Design the wheel that takes the motor's drive in a small servo and passes it to a brass pinion on the same axis.

That brass pinion is given: 11 teeth, module 0.3, 25 degrees, profile shift +0.25, 4.05 mm over the tips, bored 2.03 mm for a fixed steel pin. Its foot is our datum. Round it runs a groove 3.2 mm in diameter and 0.5 mm wide, centred at 0.6 mm. Wheel and pinion must never part.

The motor's pinion, also brass, has 9 teeth, module 0.3, 20 degrees, profile shift +0.42. It stands 8.55 mm away, from -0.3 to 1.5 mm. We need 48 teeth against it. Motor torque is 5.1 mN m at stall, so 24 mN m goes on to the brass pinion; the wheel turns at up to 2,630 rpm. Another wheel passes over this one at 1.5 mm, and fixed parts leave a radius of 7.55 mm. It runs greased, at -10 to 50 °C. Quantity: 30,000 a year.

At stall the teeth carry 0.0051 / 0.00135 = 3.8 N. At worst one tooth bears it alone, 0.42 mm above a root 0.49 mm thick: 6 x 3.8 x 0.42 / (1.2 x 0.49²) = 33 MPa. Acetal yields at about 45 MPa at 50 °C, so the teeth hold a stall, with about a third to spare. What decides the material is quiet, low-friction running on brass at 2,630 rpm, and acetal gives that without glass to wear the pinion.

I mould the wheel straight round the brass part. The plastic fills the gaps between its 11 teeth, which carry the 24 mN m by shape, and flows into the groove, which stops the wheel sliding along. There is no press fit to crack or loosen.

The wheel is a plain flat disc, 1.2 mm thick, which leaves 0.3 mm below the wheel that passes over it. Its 48 teeth have a profile shift of -0.42 to match the motor's pinion at 8.55 mm. That makes it 14.75 mm over the tips, inside the free radius. The teeth are thinned by 0.07 mm for backlash, so the mesh stays free as the plastic warms.

The part in CadQuery (millimetres):

```python
"""First gear. The wheel is moulded round the foot of its pinion, whose teeth key it."""

from math import acos, cos, pi, radians, sin, tan
import cadquery as cq

STAGES = ((9, 48, 0.3, 0.42, 20, 0.07), (11, 49, 0.3, 0.25, 25, 0.05), (9, 31, 0.45, 0.2, 25, 0.06), (12, 28, 0.55, 0.15, 22.5, 0.055))
ROOT_RISE = 0.4  # height in modules at which the round root runs into the flank
FACES = (1.2, 1.7, 3.4, 4.9)  # face widths of the four wheels
GEAR1_GROOVE = (3.2, 0.5)  # diameter and width of the groove that holds the wheel on the pinion


def polar(radius, angle):
    return radius * cos(angle), radius * sin(angle)


def tip_radius(stage, wheel):
    pinion_teeth, wheel_teeth, module, shift, *_ = STAGES[stage]
    return module * (wheel_teeth / 2 + 1 - shift if wheel else pinion_teeth / 2 + 1 + shift)


def teeth(stage, wheel):
    """Involute teeth with round roots. A pinion has a tooth on +x; a wheel has a gap on -x and carries the backlash."""
    pinion_teeth, wheel_teeth, module, shift, pressure_angle, backlash = STAGES[stage]
    count, shift = (wheel_teeth, -shift) if wheel else (pinion_teeth, shift)
    alpha, pitch_r, step = radians(pressure_angle), module * count / 2, 2 * pi / count
    base_r, tip_r, root_r = pitch_r * cos(alpha), tip_radius(stage, wheel), pitch_r - module * (1.25 - shift)
    foot_r = max(base_r, root_r + ROOT_RISE * module)
    thickness = module * (pi / 2 + 2 * shift * tan(alpha)) - (backlash if wheel else 0)
    flank = []
    for share in (0, 0.2, 0.55, 1):
        radius = foot_r + share * (tip_r - foot_r)
        roll = acos(min(base_r / radius, 1))
        flank.append((radius, thickness / (2 * pitch_r) + tan(alpha) - alpha - tan(roll) + roll))
    first = pi + step / 2 if wheel else 0
    outline = cq.Workplane("XY")
    for middle in (first + k * step for k in range(count)):
        rising = [polar(radius, middle - half) for radius, half in flank]
        falling = [polar(radius, middle + half) for radius, half in reversed(flank)]
        outline = (
            outline.spline(rising)
            .lineTo(*falling[0])
            .spline(falling)
            .threePointArc(polar(root_r, middle + step / 2), polar(foot_r, middle + step - flank[0][1]))
        )
    return outline.close()


def make_gear_1_pinion():
    groove_d, groove_w = GEAR1_GROOVE
    groove = (
        cq.Workplane("XY")
        .workplane(offset=(FACES[0] - groove_w) / 2)
        .circle(groove_d)
        .circle(groove_d / 2)
        .extrude(groove_w)
    )
    return teeth(1, False).extrude(FACES[0]).cut(groove)


gear = teeth(0, True).extrude(FACES[0]).cut(make_gear_1_pinion())

result = gear
```
